- Rear wall for a moving cable chain, in the middle 2,060 mm of a long tray. It keeps the chain off the fixed cables behind it.
- Datum: middle of the length, the tray's front face and floor. The chain's rear side runs at 62 mm. The nearest fixed cable's axis is at 90 mm.
- At the near end the chain lies in one layer, and the adjoining wall is 20 mm high. At the far end two layers reach 69 mm, and the adjoining wall is 70 mm.
- The chain slides past at up to 2 m/s and mustn't catch.
- Between x = −380 and −160 two cables, 11 and 9 mm thick, cross from the rear into the chain's lane at floor level. They pass under a ramp that lifts the chain onto its lower layer between x = −1,020 and 80; above them the chain's underside is at least 30 mm up.
- M5 tray screws at 77 mm back: x = −843, −30, 30 and 843.
- M5 screws of the earth straps that join the tray's lengths, also at 77 mm back: x = −1,000 and 1,000. The straps lie on the guide's foot and need bare metal under them.
- 20 a year.

The guide has to join a low wall to a high one without a step that a chain link could hit. Its top edge therefore rises from 20 to 70 mm over 600 mm of length, and stays at 70 mm from there on, just above the second layer.

A simple angle does the job: 1.9 mm DC01, laser-cut in the flat, folded once and powder coated, with the foot masked bare under the earth straps. The wall's face is at 64 mm, 2 mm behind the chain. The foot points away from the chain and ends at 85 mm, in front of the cables. It is clamped under the tray's own screws, so it needs no fixings of its own. Slots 90 mm long take up their positions.

For the crossing cables a window 220 mm long and 18 mm high is cut at floor level, through wall and foot alike. It starts after the rise, where the wall is at full height. That leaves a 52 mm band above the window to tie the two halves together.

The part in build123d (millimetres):

```python
"""Middle guide."""

from itertools import pairwise
from build123d import *

CLEAR = {3: 3.4, 4: 4.5, 5: 5.5, 6: 6.6, 8: 9, 10: 11, 12: 13.5, 16: 17.5}
SHEET_TRAY = 1.9
SECTIONS = 4
SECTION_L = 2500
STAND_L = SECTIONS * SECTION_L
TRAY_L = 2060
TRAY_GAP = 1
TRAY_W = 113
TRAY_SCREW_Y = 77
TRAY_SLOTS = (-813, -437, 0, 437, 813)
TRAY_SLOT_L = 90
GUIDE_Y, GUIDE_FOOT, GUIDE_LOW, GUIDE_HIGH, GUIDE_RISE_L = 64, 21, 20, 70, 600  # the chain's rear wall, with the fixed cables behind it
GRIP_HALF = 9
WINDOW_AT, WINDOW_L, WINDOW_H = 4620, 220, 2 * GRIP_HALF  # the cables pass through the guide and under the ramp
TRAY_BOND_X = 65
TRAY_STRAP_L = 60


def folded(line, thickness, radius=None):
    """The section of a sheet that lies left of a square-cornered line; the inside radius is one thickness unless given."""
    radius = radius or thickness
    ways = [(Vector(b) - Vector(a)).normalized() for a, b in pairwise(line)]
    lefts = [Vector(-way.Y, way.X) * thickness for way in ways]
    other = [Vector(p) + left for p, left in zip(line, [lefts[0], *(a + b for a, b in pairwise(lefts)), lefts[-1]])]
    with BuildSketch() as section:
        Polygon(*line, *other[::-1], align=None)
        for corner, across, (before, after) in zip(line[1:], other[1:], pairwise(ways)):
            inner, outer = (across, corner) if before.cross(after).Z > 0 else (corner, across)
            fillet(section.vertices().sort_by_distance(inner)[0], radius)
            fillet(section.vertices().sort_by_distance(outer)[0], radius + thickness)
    return section.sketch


TRAY_HALF = (TRAY_L - TRAY_GAP) / 2


def shared_openings():
    """The pattern of all five lengths of tray and guide: slots for the tray screws, and holes for the earth screws. Here the slots at x = -437 and 437 and the hole at 65 stay empty."""
    with BuildSketch() as openings:
        with Locations(*[(x, TRAY_SCREW_Y) for x in TRAY_SLOTS]):
            SlotOverall(TRAY_SLOT_L, CLEAR[5])
        with Locations(*[(x, TRAY_SCREW_Y) for x in ((TRAY_STRAP_L - TRAY_L) / 2, TRAY_BOND_X, (TRAY_L - TRAY_STRAP_L) / 2)]):
            Circle(CLEAR[5] / 2)
    return openings.sketch


def guide_line(height):
    return [(GUIDE_Y, height), (GUIDE_Y, 0), (GUIDE_Y + GUIDE_FOOT, 0)]


def chain_guide(height):
    with BuildPart() as guide:
        extrude(Plane.YZ * folded(guide_line(height), SHEET_TRAY), TRAY_HALF, both=True)
        extrude(shared_openings(), SHEET_TRAY, mode=Mode.SUBTRACT)
    return guide.part


with BuildPart() as guide:
    add(chain_guide(GUIDE_HIGH))
    with BuildSketch(Plane.XZ):
        Polygon((-TRAY_HALF, GUIDE_LOW), (GUIDE_RISE_L - TRAY_HALF, GUIDE_HIGH), (-TRAY_HALF, GUIDE_HIGH), align=None)
        with Locations((WINDOW_AT - STAND_L / 2, 0)):
            Rectangle(WINDOW_L, WINDOW_H, align=Align.MIN)
    extrude(amount=-TRAY_W, mode=Mode.SUBTRACT)

result = guide.part
```
